One of these stands on each side of a sack gripper's welded frame and ties its members together; measured behind and below the tool face's centre, they are a 40 mm beam from 50 to 450 mm behind with its top 205 mm below, a 50 mm square cross member at 150/270, a 32 mm tube at 418/154, and an upright sack plate 192 mm behind, down to 621 mm below. It also carries a clamping cylinder by four M8 screws, 118 and 178 mm behind and 22.5 mm either side of 412 mm below, and on one side a valve terminal on four M5 threads, 132 × 60 mm apart, about 262/298. Two 6 mm hoses cross it through a bushed 22 mm hole at 288/360, others pass it about 88/285, and four M6 threads, 57 × 32 mm apart about 87.5/321, are for the user's equipment. The cylinder pulls, and so squeezes the sack against the plate with 360 N a side; weight is tight, and 600 are needed a year.

All the members meet in one upright plane, so a single flat plate can join them. I cut it by laser from 4.76 mm S355. The square member passes through a 50.4 mm window and the tube through a 32.4 mm hole, so they locate the plate for welding. A straight upright edge takes the sack plate.

The squeeze bends the leg below the cylinder. About 490 mm down, 360 N at a 55 mm lever makes 20 N m. Two strips 20 mm wide and 64 mm apart carry it with 310 / 95 = 3 MPa, and the sideways force bends the longer one with up to 180 × 41 / 317 = 23 MPa more. That leaves room for large windows, which save weight.

One window stops short, though. At 50 × 120 mm it would come within 5 mm of the sharp corner at the top of the sack plate's edge. There 360 N at a 78 mm lever would pull with 430 / 24 = 18 MPa, and the sideways force, some 2.5 mm off, would add about 360 × 2.5 / 20 = 45 MPa. The steel bears that once with ease, but every sack repeats it in a sharp corner beside a weld, where cracks start. So that window is 105 mm tall and ends 15 mm higher: 14 mm stay, for 28 g more. The lever there is 86 mm and the sideways force up to 7 mm off, which makes about 490 / 67 + 360 × 7 / 155 = 24 MPa, no more than in the strips.

The M5 and M6 threads are tapped after welding, so heat and spatter can't spoil them. They go right through, so the same piece serves both sides.

The model, in CadQuery:

```python
"""Gripper cheek, drawn flat. The origin is the tool face's centre, X points forward and Y up, so places behind and below it are negative."""

import math
import cadquery as cq

GAUGE_13 = 2.28
PLATE_5 = 4.76
CLEARANCE_8 = 9
SPINE_TUBE = 50
SPINE = (-150, -270)
TIE_AT = (-418, -154)
HOSE_HOLE = (-288, -360)
SACK_X = (-190, 175)
GUIDE_FRONT = -45
GUIDE_Z = -412
CHEEK_FOOT = -465
GUIDE_SCREWS = [(u, -v) for u in (-22.5, 22.5) for v in (73, 133)]


def corners(u, v, centre=(0, 0)):
    return [(centre[0] + a * u, centre[1] + b * v) for a, b in ((-1, -1), (1, -1), (1, 1), (-1, 1))]


def outline(points):
    """A closed wire with corners (u, v), or (u, v, radius) where they are rounded."""
    ends = []
    for before, here, after in zip(points[-1:] + points[:-1], points, points[1:] + points[:1]):
        p, r = cq.Vector(*here[:2]), here[2] if len(here) > 2 else 0
        a, b = ((cq.Vector(*q[:2]) - p).normalized() for q in (before, after))
        half = a.getAngle(b) / 2
        back = r / math.tan(half)
        corner = [p + a * back, p + (a + b).normalized() * (r / math.sin(half) - r), p + b * back] if r else [p]
        ends.append([(q.x, q.y) for q in corner])
    path = cq.Workplane("XY").moveTo(*ends[-1][-1])
    for corner in ends:
        path = path.lineTo(*corner[0])
        if len(corner) > 1:
            path = path.threePointArc(corner[1], corner[2])
    return path.close()


def window(u, v, centre=(0, 0), r=1):
    return cq.Workplane("XY").center(*centre).rect(u, v).extrude(PLATE_5).edges("|Z").fillet(r)


FIXED_BACK = SACK_X[0] - GAUGE_13
VALVES_AT = (-262, -298)
VALVE_SCREWS = corners(66, 30, VALVES_AT)
CHEEK_SCREWS = corners(28.5, 16, (-87.5, -321))  # they blank four threads for the user's equipment

plate = outline([
    (-50, -212, 8), (-165, -212), (-182, -172, 12), (-380, -146, 20),
    (-444, -112, 16), (-452, -240, 8), (-342, -240), (-342, -342, 8),
    (-314, -342), (-308, -382, 14), (-263, -382), (-280, -520, 20),
    (-214, -596, 6), (FIXED_BACK, -596), (FIXED_BACK, CHEEK_FOOT), (-50, CHEEK_FOOT, 8),
]).extrude(PLATE_5)

# every window but the square member's lightens it, and hoses pass the 40 x 80 one; the 50 x 105 one stays 14 off the sharp corner at the sack plate's edge
openings = [
    window(SPINE_TUBE + 0.4, SPINE_TUBE + 0.4, SPINE, 3),
    outline([(-390, -172, 4), (-215, -195, 4), (-215, -212, 4), (-390, -212, 4)]).extrude(PLATE_5),
    window(40, 80, (-88, -285), 8),
    window(50, 105, (-222, -402.5), 8),
    window(34, 100, (-83, -398), 8),
    window(104, 76, (VALVES_AT[0], -292), 14),
    window(34, 64, (-148, GUIDE_Z), 10),
    outline([(-256, -490, 6), (-260, -516, 6), (-212, -572, 6), (-212, -490, 6)]).extrude(PLATE_5),
]
for opening in openings:
    plate = plate.cut(opening)

result = (
    plate.faces(">Z").workplane(origin=(0, 0, 0))
    .pushPoints([TIE_AT]).hole(32.4)
    .pushPoints([HOSE_HOLE]).hole(22)
    .pushPoints([(GUIDE_FRONT + v, GUIDE_Z + u) for u, v in GUIDE_SCREWS]).hole(CLEARANCE_8)
    .pushPoints(VALVE_SCREWS).hole(5)  # M5 threads
    .pushPoints(CHEEK_SCREWS).hole(6)  # M6 threads
)
```
